- Job: a swinging jaw lever of a small pneumatic gripper. A drive pin pulls its inner arm, and the customer's tip grips at the other end.
- Datum: the pivot axis, on a hardened 2.5 m6 pin.
- Side room: 5.0 mm between two steel sheets, centred on the rod's mid-plane; it is pushed in between them sideways.
- Drive pin: 1.5 mm, hardened, parallel to the pivot and 8.0 to 8.3 mm from it as the lever swings from 15° out to 5° in.
- The pin sits in a fork 2.8 mm wide. Two of these levers, facing each other, must share that fork.
- Slot floor: 3.2 mm behind the pivot.
- Tip: two M2 screws, 5 mm apart.
- Load: up to 7.4 N along the rod at the drive pin, 180 cycles a minute, greased.
- Quantity: 10,000 a year.

Two levers share one fork, so I offset the arm: 1.1 mm thick, starting 0.15 mm from the mid-plane. Turned half round, the same piece fills the other half, and one mould makes all 10,000. Two arms and the 0.3 mm between them take 2.5 of the 2.8 mm.

The form suits metal injection moulding in 16MnCr5. Bore and slot are finished afterwards, and the arm is case hardened against the pin's rubbing. The slot is 1.6 mm wide and open at the end, so the lever slides over the pin from its side.

Bending is small. It is highest in the 1.3 mm prongs beside the slot: 7.7 N x 0.6 mm / 0.31 mm³ = 15 MPa.

The finger is 4 x 4.9 mm, which leaves 0.1 mm of side play. Its 5 mm hub clears the floor by 0.7 mm, and chamfers round its back lead it between the sheets. The 2.53 mm bore runs directly on the pin.

The part in FreeCAD (millimetres):

```python
"""Finger."""

import math

import FreeCAD as App
import Part
from FreeCAD import Vector

SLOT_W = 5.6
PIVOT_D = 2.5
FINGER_L = 14.7
FINGER_T = 4
FINGER_PLAY = 0.1  # between the wear sheets
FINGER_CORNER = 0.3
FINGER_BORE = PIVOT_D + 0.03  # reamed, greased and left soft, on a hard pin
HUB_R, HUB_LEAD, HUB_LEAD_ARC = 2.5, 0.3, 220  # its chamfers lead it in between the wear sheets
ARM_L, ARM_H, ARM_TIP_R = 9.3, 4.2, 1.1
ARM_T, ARM_Y = 1.1, 0.15  # the two arms lie side by side in the rod's fork
GUSSET = 1.9
ARM_SLOT_W, ARM_SLOT_FROM = 1.6, 7.7
TIP_M, TIP_FIRST, TIP_SPAN = 2, 2.2, 5  # for the user's tips
TIP_HOLES = [FINGER_L - TIP_FIRST, FINGER_L - TIP_FIRST - TIP_SPAN]
SHEET_T = 0.3
FINGER_W = SLOT_W - 2 * SHEET_T - FINGER_PLAY

ORIGIN = Vector(0, 0, 0)
X, Y = Vector(1, 0, 0), Vector(0, 1, 0)


def finger_blank(stock=0.0):
    """The lever without its holes: pivot at the origin, finger along z, slotted arm along -x. stock stays on its sides and in the slot."""
    side = FINGER_W / 2 + stock
    x, z = FINGER_T / 2, math.sqrt(HUB_R**2 - (FINGER_T / 2) ** 2)  # where the finger leaves the hub
    hub = Part.Arc(Vector(-x, -side, z), Vector(0, -side, -HUB_R), Vector(x, -side, z)).toShape()
    bar = Part.makePolygon([Vector(x, -side, z), Vector(x, -side, FINGER_L),
                            Vector(-x, -side, FINGER_L), Vector(-x, -side, z)])
    lever = Part.Face(Part.Wire([hub] + bar.Edges)).extrude(Y * (2 * side))
    lever = lever.makeFillet(FINGER_CORNER, [e for e in lever.Edges if abs(e.CenterOfMass.y) < 1e-4
                                             and e.CenterOfMass.z > FINGER_L - 1e-4])
    lever = lever.makeFillet(HUB_R / 2, [e for e in lever.Edges if abs(e.CenterOfMass.y) < 1e-4
                                         and abs(e.CenterOfMass.z - z) < 1e-4])

    # lead-in round the hub's back
    corners = [Vector(HUB_R - 2 * HUB_LEAD, FINGER_W / 2 + HUB_LEAD, 0),
               Vector(HUB_R + HUB_LEAD, FINGER_W / 2 - 2 * HUB_LEAD, 0),
               Vector(HUB_R + HUB_LEAD, FINGER_W / 2 + HUB_LEAD, 0)]
    profile = Part.Face(Part.makePolygon(corners + corners[:1]))
    profile.rotate(ORIGIN, Y, 90 - HUB_LEAD_ARC / 2)
    lead = profile.revolve(ORIGIN, Y, HUB_LEAD_ARC)
    lever = lever.cut(lead).cut(lead.mirror(ORIGIN, Y))

    corners = [Vector(px, ARM_Y, pz) for px, pz in [
        (0, -ARM_H / 2), (0, ARM_H / 2 + GUSSET), (-FINGER_T / 2, ARM_H / 2 + GUSSET), (-FINGER_T / 2 - GUSSET, ARM_H / 2),
        (-ARM_L, ARM_H / 2), (-ARM_L, -ARM_H / 2)]]
    arm = Part.Face(Part.makePolygon(corners + corners[:1])).extrude(Y * ARM_T)
    arm = arm.makeFillet(ARM_TIP_R, [e for e in arm.Edges if e.CenterOfMass.x < -ARM_L + 1e-4
                                     and abs(e.CenterOfMass.z) > ARM_H / 4])

    r = ARM_SLOT_W / 2 - stock
    y, end = ARM_Y - 1, -ARM_L - ARM_SLOT_W
    slot_end = Part.Arc(Vector(-ARM_SLOT_FROM, y, -r), Vector(-ARM_SLOT_FROM + r, y, 0),
                        Vector(-ARM_SLOT_FROM, y, r)).toShape()
    slot_sides = Part.makePolygon([Vector(-ARM_SLOT_FROM, y, r), Vector(end, y, r),
                                   Vector(end, y, -r), Vector(-ARM_SLOT_FROM, y, -r)])
    slot = Part.Face(Part.Wire([slot_end] + slot_sides.Edges)).extrude(Y * (ARM_T + 2))
    return lever.fuse(arm.cut(slot)).removeSplitter()


finger = finger_blank()
finger = finger.cut(Part.makeCylinder(FINGER_BORE / 2, 2 * FINGER_W, Vector(0, -FINGER_W, 0), Y))
for z in TIP_HOLES:
    finger = finger.cut(Part.makeCylinder(TIP_M / 2, 2 * FINGER_T, Vector(-FINGER_T, 0, z), X))

result = finger
Part.show(result)
```
